- It stirs the liquid in a sealed tank at 120 rpm. Magnets turn it through the floor, so no shaft enters the tank.
- Datum: the floor's inner face, on the stirrer's axis.
- It turns on a fixed 316 pin, 6 mm in diameter, that ends 15 mm up. A 12 mm shoulder carries it 1.5 mm above the floor.
- It holds two coated magnets, 12 mm in diameter and 10 high, opposite each other at 13 mm from the axis. Their partners' faces lie 4.5 mm below the datum and pull them down.
- Baskets hang 20 mm above the floor. The nearest rods and the strainer stand 59 mm from the axis.
- Formalin, alcohols, xylene and molten wax, up to 70 °C. No grease is allowed.
- Staff lift it off by hand for cleaning.
- Quantity: 400 a year.

PVDF resists all these liquids and runs on a steel pin without grease. At 400 a year the stirrer is milled from 12 mm plate, with all but the pivot hole cut in one set-up.

The magnet pockets open upward and leave a 1.2 mm floor. The drive pulls the magnets onto that floor, so it can't pull them out. The faces of each pair are then 1.2 + 1.5 + 4.5 = 7.2 mm apart. The pockets are 0.09 mm under size, so the magnets press in.

The hub is 50 mm across, which leaves 6 mm of plastic outside each pocket. Six vanes, 8 mm wide, reach a diameter of 100 mm and clear the rods and strainer by 9 mm. Their roots have a 4 mm radius, so an 8 mm cutter can form them.

The top is 6.5 mm below the baskets, while 13.5 mm of pin stands above the shoulder. With the baskets in, the stirrer can't jump off.

CAD program (build123d, mm):

```python
"""Stirrer. Z = 0 is its underside, which runs 1.5 mm above the floor's inner face."""

from build123d import *

TIGHT = 0.03  # step for press fits; the magnet pockets are three steps under size
STIRRER_D = 100
STIRRER_T = 12
STIRRER_HUB = 50
VANES = 6
VANE_W = 8
MAGNET_R = 13
WET_MAGNET, MAGNET_FLOOR = (12, 10), 1.2
DOWN = (Align.CENTER, Align.CENTER, Align.MAX)
CUT = Mode.SUBTRACT
PZ = (0, 0, 1)


def at(x, y, z, way=PZ):
    return Plane((x, y, z), z_dir=way).location


def ring(r, z, angles, way=PZ):
    return [Rot(0, 0, a) * at(r, 0, z, way) for a in angles]


def on(bases, *places):
    return [base * place for base in bases for place in places]


STIRRER_MAGNETS = ring(MAGNET_R, 0, (0, 180))


def holes(d, places, depth=30, top=0):
    with Locations(*on(places, Pos(0, 0, top))):
        Cylinder(d / 2, depth, align=DOWN, mode=CUT)


def stirrer_outline():
    with BuildSketch() as star:
        Circle(STIRRER_HUB / 2)
        for k in range(VANES // 2):
            SlotOverall(STIRRER_D, VANE_W, rotation=k * 360 / VANES)
        fillet([v for v in star.vertices() if abs(Vector(v).length - STIRRER_HUB / 2) < 0.01], 4)
    return star.sketch


with BuildPart() as stirrer:
    extrude(stirrer_outline(), STIRRER_T)
    holes(6.2, [Pos(0, 0, STIRRER_T)])
    holes(WET_MAGNET[0] - 3 * TIGHT, STIRRER_MAGNETS, STIRRER_T - MAGNET_FLOOR, STIRRER_T)

result = stirrer.part
```
